- Closes the top end of a lift's moving tube, retains two guide shafts, and ends the down stroke by landing on a fixed pad.
- Datum: the tube's axis. Tube 98 mm outside, 90 inside; a fixed 86 mm cylinder passes through.
- M8 threads in the tube's end at (37, 37), (-37, 37) and (-37, -37).
- Shafts: 10 mm, at (0, ±53), flush with the tube's end.
- Pad: x from -61 to -52, y within ±25, below the cap.
- Hoses need the quarter x above 13, y below 0 left open.
- Surrounding walls: x = -61 and 54, y = ±54, and slanted walls where |x| + |y| = 88. At the shafts the wall recedes to y = ±60, in a channel that narrows from 32 mm at its mouth to 6 mm at its floor.
- Load: 3.1 kN upward from the pad, standing; more on landing.
- 60 a year.

The pad pushes up on an edge that overhangs the tube, so the cap works as a short beam between the two left screws. That asks for steel: 12 mm S355, laser-cut, drilled and zinc plated.

The left edge runs out to x = -59.5, 1.5 mm from the wall, and covers 7.5 mm of the pad's width. Beside the 90 mm bore a strip of 14.5 mm remains. With 3.1 kN spread over 50 mm between screws 74 mm apart, the moment is 1,550 × 24.5 = 38 N·m. On 348 mm³ that is 109 MPa, which leaves a factor of three for the landing and for the twist from the overhang.

Two noses, 14 mm wide, reach y = ±56 and cover most of each shaft's end, so the shafts cannot climb out. The outline stops short of the front right quarter, where the hoses rise. A fall onto the pad is unproven.

CAD program (FreeCAD, mm):

```python
"""Slider cap."""

import math
import FreeCAD as App
import Part
from FreeCAD import Vector

SPINE_X, SPINE_T = -81, 20  # outer face and thickness of the fixed wall on the left
SLIDER_BORE = 90
SLIDER_PORTS = [(37, 37), (-37, 37), (-37, -37), (51, 2)]
SLIDER_CAP_T = 12
CLEARANCE = {3: 3.4, 4: 4.5, 5: 5.5, 6: 6.6, 8: 9, 10: 11, 12: 13.5}


def outline(corners):
    """A sketch through corners (u, v) or (u, v, radius)."""
    points, turns = [Vector(c[0], c[1], 0) for c in corners], []
    for k, corner in enumerate(corners):
        here, radius = points[k], corner[2] if len(corner) > 2 else 0
        back = (points[k - 1] - here).normalize()
        on = (points[(k + 1) % len(points)] - here).normalize()
        half = back.getAngle(on) / 2
        crown = here + (back + on).normalize() * (radius / math.sin(half) - radius) if radius else None
        turns.append((here + back * (radius / math.tan(half)), crown, here + on * (radius / math.tan(half))))
    edges = []
    for (start, crown, end), (following, _, _) in zip(turns, turns[1:] + turns[:1]):
        if crown is not None:
            edges.append(Part.Arc(start, crown, end).toShape())
        if (following - end).Length > 1e-6:
            edges.append(Part.LineSegment(end, following).toShape())
    return Part.Face(Part.Wire(edges))


def holes(diameter, points, depth):
    return [Part.makeCylinder(diameter / 2, depth, Vector(x, y, 0)) for x, y in points]


rear = [(7, 56), (-7, 56), (-16, 52), (-34, 52), (SPINE_X + SPINE_T + 1.5, 26.5)]
profile = outline([(0, 0), (51, 24, 3), (51, 35, 3), (34, 52, 3), (16, 52, 3), *((x, y, 3) for x, y in rear), *((x, -y, 3) for x, y in reversed(rear))])
part = profile.extrude(Vector(0, 0, SLIDER_CAP_T))
part = part.cut(Part.makeCylinder(SLIDER_BORE / 2, SLIDER_CAP_T))
part = part.cut(holes(CLEARANCE[8], SLIDER_PORTS[:3], SLIDER_CAP_T))

result = part.removeSplitter()
Part.show(result)
```
